Under each side of a toy robot's trunk a rail hangs from two upright split pins and carries the flank armour on two sideways pins, all with 3.88 mm shanks that reach 6 mm into it, 4.9 mm collars that sink 0.7 mm into its face, and 4.6 mm barbs that catch behind a step 5.2 mm deep. Taking the front upright pin as datum, the other upright pin is 36 mm behind, and the sideways pins are 12 mm ahead and 24 mm behind; the armour beside the chest has its face 27 mm ahead, and the rail should run on below it that far. Children lift the 1.05 kg robot by its flanks and will want to pin other pieces of their 6 mm building set to the rail; 60,000 a year are needed, for left and right.

All four pins fall on a 6 mm pitch, so the rail is a beam of the set, 6 mm square, with eleven holes. Its first hole is 24 mm ahead of the datum, which brings the rounded nose to 27 mm, level with the armour above it. Its last is the rear upright pin's, and the overall length is 66 mm.

The fifth and eleventh holes are upright for the hanging pins. The other nine run sideways: two hold the flank and the rest are free for the child. Each hole is 4 mm with a 5 mm recess at both ends, so pins enter from either side, and one rail serves left and right.

Lifted by both flanks, the robot loads each rail with about 5 N, little for ABS. The rail is injection moulded, with its two groups of holes cored in crossed directions.

CAD program (build123d, mm):

```python
"""Side rail. Its foremost hole is the origin, 24 mm ahead of the front upright pin; x runs to the rear, y up and z sideways."""

from functools import cache
from build123d import *

GRID = 6
HALF = GRID / 2
HOLE_D, STEP_D, STEP_H = 4, 5, 0.8
SIDE_RAIL = "zzzzyzzzzzy"
EDGE_R = 0.4
X, Y, Z = Vector(1, 0, 0), Vector(0, 1, 0), Vector(0, 0, 1)
HIGH = (Align.CENTER, Align.CENTER, Align.MAX)
CUT = Mode.SUBTRACT


def frame(origin, x, z):
    return Plane(origin, x_dir=x, z_dir=z).location


def facing(origin, way):
    return Plane(origin, z_dir=way).location


@cache
def pin_hole(length=GRID):
    """A stepped pin hole from z = 0 down."""
    with BuildPart() as hole:
        Cylinder(HOLE_D / 2, length, align=HIGH)
        with Locations((0, 0, 0), (0, 0, -length)):
            Cylinder(STEP_D / 2, 2 * STEP_H)
    return hole.part


def outer_edges(bar):
    return bar.edges().filter_by(lambda edge: edge.geom_type == GeomType.CIRCLE or edge.length > GRID + 1)


holes = SIDE_RAIL

last = GRID * (len(holes) - 1)
with BuildPart() as bar:
    with Locations((last / 2, 0, 0)):
        Box(last, GRID, GRID)
    for x, way in ((0, holes[0]), (last, holes[-1])):
        with Locations(frame((x, 0, 0), X if x == 0 else -X, Z if way == "z" else Y)):
            Cylinder(HALF, GRID)
    fillet(outer_edges(bar), EDGE_R)
    with Locations(*[facing(X * GRID * k + way * HALF, way) for k, way in enumerate(Z if letter == "z" else Y for letter in holes)]):
        add(pin_hole(), mode=CUT)

result = bar.part
```
